A drone's landing leg is a drawn tube, 30 mm ±0.1 outside before it is painted, with a 1.5 mm wall, and each end of it is held under a corner of the frame by this part. The corner offers a flat face, 8 mm thick, with M4 threads at (±12, -21) and (±17.5, 19) mm; the tube's axis meets that face at (0, -2) and leans 11° from square toward +y. While the aircraft is levelled the tube must slide by hand, and afterwards it must stand 860 N along its axis in a hard landing. Mud and fertiliser get everywhere, and 8000 are wanted each year.

A tube that first slides and then holds asks for a slit socket with a clamp screw. At 8000 a year I die-cast it in A380, with the core drawn along the leaning socket, and bore the socket afterwards.

The bore is drawn at 30.1 mm, which alone would leave the largest tube no play, so it gets a tolerance of +0.06/+0.02 mm: that tube still slides in, as long as its end is bare. Paint 0.06 to 0.08 mm thick would jam it, so the last 65 mm at each end of the tube are masked. The slit is 48 mm long in a socket 64 mm deep: the free part is flexible enough to close on the smallest tube, and the last 16 mm stay a closed ring at the flange. One M4 x 12 near the mouth draws it shut. I estimate a grip of 1.6 kN against the 860 N needed, still to be tested.

The wall tapers with the draft from about 3.6 mm at the flange to 2.5 at the mouth.

The flange is 5 mm thick, with bosses 13 mm high round the four screws. M4 x 20 screws then reach 7 mm into the 8 mm plate. Powder coat keeps fertiliser off the casting's outside. In the bore it would jam the tube too, so the socket is bored, and its clamp thread tapped, after coating. Once the leg is clamped, wax over the slit, the mouth and what shows of the bare tube keeps fertiliser out from below. It could still come in from above: a pocket in the corner's face lies over the socket and runs out past the flange's +y edge, so its open end is filled with sealant once the mount is screwed on.

CAD program (build123d, mm):

```python
"""Leg mount. A slit socket that leans from its flange. Drawn upside down: z = 0 is the corner's face, and z runs down toward the leg"""

import math
from collections import namedtuple
from build123d import *

DRAFT = 1
MOUNT_SCREWS = [(-12, -21), (12, -21), (-17.5, 19), (17.5, 19)]
LEG_D = 30
LEG_LEAN = 11
MOUNT_FLANGE = [(23.5, 25, 5), (18, -28, 5)]
MOUNT_T = 5
MOUNT_BOSS = 13
MOUNT_DEPTH = 64
MOUNT_BORE, MOUNT_SLIT = LEG_D + 0.1, 48       # bored to +0.06/+0.02, so that the largest drawn tube slides in bare; the slit closes on the smallest
PITCH = {3: 0.5, 4: 0.7, 6: 1}
CLEAR = {3: 3.4, 4: 4.5, 6: 6.6}
sin, cos, tan = (lambda a, f=f: f(math.radians(a)) for f in (math.sin, math.cos, math.tan))
HERE = Location()
ALONG_Y = Location(Plane.XZ)


def point(place, *xyz):
    return (place * Pos(*xyz)).position


def way(place, *xyz):
    return (point(place, *xyz) - place.position).normalized()


def whole(half):
    return [*half, *((-c[0], *c[1:]) for c in half[::-1])]


def rect(w, h, r=0, x=0, y=0):
    return [(x + i * w / 2, y + j * h / 2, r) for i, j in ((1, 1), (-1, 1), (-1, -1), (1, -1))]


def span(x0, x1, y0, y1, r=0):
    return rect(abs(x1 - x0), abs(y1 - y0), r, (x0 + x1) / 2, (y0 + y1) / 2)


def outline(corners, inset=0):
    """The sketch of an outline, moved in by inset."""
    spots = [Vector(c[0], c[1]) for c in corners]
    hand = math.copysign(1, sum(p.cross(q).Z for p, q in zip(spots, spots[1:] + spots[:1])))
    runs = []
    for corner, before, p, after in zip(corners, spots[-1:] + spots[:-1], spots, spots[1:] + spots[:1]):
        a, b = (p - before).normalized(), (after - p).normalized()
        p += Vector(-a.Y - b.Y, a.X + b.X) * (hand * inset / (1 + a.dot(b)))
        if len(corner) < 3 or not corner[2]:
            runs.append([p])
            continue
        r, half = max(corner[2] - math.copysign(1, a.cross(b).Z * hand) * inset, 0.3), a.get_angle(b) / 2
        runs.append([p - a * r * tan(half), p + (b - a).normalized() * r * (1 / cos(half) - 1), p + b * r * tan(half)])
    edges = []
    for run, following in zip(runs, runs[1:] + runs[:1]):
        edges += [Edge.make_three_point_arc(*run)] if len(run) == 3 else []
        edges += [Edge.make_line(run[-1], following[0])] if (following[0] - run[-1]).length > 1e-6 else []
    return Face(Wire(edges))


def pad(corners, z0, z1, draft=DRAFT, at=HERE, inset=0, lean=0, mode=Mode.ADD):
    """An outline at z0, raised or sunk to z1; it narrows by the draft, and may lean toward y."""
    foot = at * Pos(0, 0, z0) * outline(corners, inset)
    if not draft and not lean:
        return extrude(foot, z1 - z0, dir=way(at, 0, 0, 1), mode=mode)
    return loft([foot, at * Pos(0, (z1 - z0) * tan(lean), z1) * outline(corners, inset + abs(z1 - z0) * tan(draft))], ruled=True, mode=mode)


def turned(profile, at=HERE, mode=Mode.ADD):
    """A profile of (radius, z) revolved about z."""
    return revolve(at * ALONG_Y * outline(profile), Axis(at.position, way(at, 0, 0, 1)), mode=mode)


def peg(d, z0, z1, draft=0, at=HERE, mode=Mode.ADD):
    return turned([(0, z0), (d / 2, z0), (d / 2 - abs(z1 - z0) * tan(draft), z1), (0, z1)], at, mode)


def facet(through, normal, inset=0):
    """Cuts away what lies beyond a plane."""
    normal = Vector(normal).normalized()
    split(bisect_by=Plane(Vector(through) - normal * inset, z_dir=normal), keep=Keep.BOTTOM)


CUT = Mode.SUBTRACT
ASIDE = Mode.PRIVATE
Drilling = namedtuple("Drilling", "at along d depth thread reamed sink", defaults=[0])


def drilled(place, d, depth, reamed=False):
    """A hole that starts at place and runs down its -z."""
    return Drilling(place.position, way(place, 0, 0, -1), d, depth, 0, reamed)


def tapped(place, d, thread, depth=None):
    """A thread that starts at place and runs down its -z; blind if the drill's depth is given."""
    return Drilling(place.position, way(place, 0, 0, -1), d, depth or thread, thread, False)


def drill(holes):
    tools = []
    for hole in holes:
        r, core = hole.d / 2, (hole.d - (PITCH[hole.d] if hole.thread else 0)) / 2
        step = [(r, hole.thread), (core, hole.thread)] if 0 < hole.thread < hole.depth else []
        core = core if step else r
        mouth = [(hole.sink / 2, -1), (hole.sink / 2, 0), (r, hole.sink / 2 - r)] if hole.sink else [(r, -1)]
        profile = [(0, -1), *mouth, *step, (core, hole.depth), (0, hole.depth + core * tan(31))]
        tools.append(turned(profile, Location(Plane(hole.at, z_dir=hole.along)), ASIDE))
    add(tools, mode=CUT)


LEG_AXIS = Pos(0, -2, 0) * Rot(-LEG_LEAN, 0, 0)         # in a mount
MOUNT_EAR = 7.2 - (MOUNT_DEPTH - 6) * tan(DRAFT)
MOUNT_CLAMP = LEG_AXIS * Pos(0, LEG_D / 2 + 8, MOUNT_DEPTH - 10) * Rot(0, 90, 0)


def mount_holes():
    holes = [drilled(Pos(x, y, MOUNT_BOSS), CLEAR[4], MOUNT_BOSS) for x, y in MOUNT_SCREWS]
    return holes + [drilled(MOUNT_CLAMP * Pos(0, 0, MOUNT_EAR), CLEAR[4], MOUNT_EAR - 1), tapped(MOUNT_CLAMP * Pos(0, 0, -1.5), 4, 5)]


cast = False

r = LEG_D / 2
with BuildPart() as mount:
    pad(whole(MOUNT_FLANGE), 0, MOUNT_T, 1.5, lean=LEG_LEAN)
    for x, y in MOUNT_SCREWS:
        pad(rect(9.5, 9.5, 4.7, x, y - MOUNT_BOSS * tan(LEG_LEAN) / 2), 1, MOUNT_BOSS, 2, lean=LEG_LEAN)
        if y < 0:
            pad([(x * 0.7, y - 1), (x * 1.25, y + 2), (x * 1.1, y + 9), (x * 0.35, y + 3)], 1, MOUNT_BOSS - 1, 2, lean=LEG_LEAN)
    peg(LEG_D + 7.5, -5, MOUNT_DEPTH, DRAFT, LEG_AXIS)
    pad(span(-7.2, 7.2, r, r + 14.5, 2), -8, MOUNT_DEPTH, at=LEG_AXIS)
    facet((0, 0, 0), (0, 0, -1))
    if cast:
        peg(LEG_D - 0.6, MOUNT_DEPTH, -6, 0.7, LEG_AXIS, CUT)
    else:
        peg(MOUNT_BORE, MOUNT_DEPTH, -6, 0, LEG_AXIS, CUT)
    pad(span(-3.8, 3.8, r + 3, r + 11, 1.5), -8, 12, 2, LEG_AXIS, mode=CUT)
    pad(span(-1.7, 1.7, r - 3, r + 17), MOUNT_DEPTH, MOUNT_DEPTH - MOUNT_SLIT, 0.8, LEG_AXIS, mode=CUT)
    if not cast:
        drill(mount_holes())

result = mount.part
```
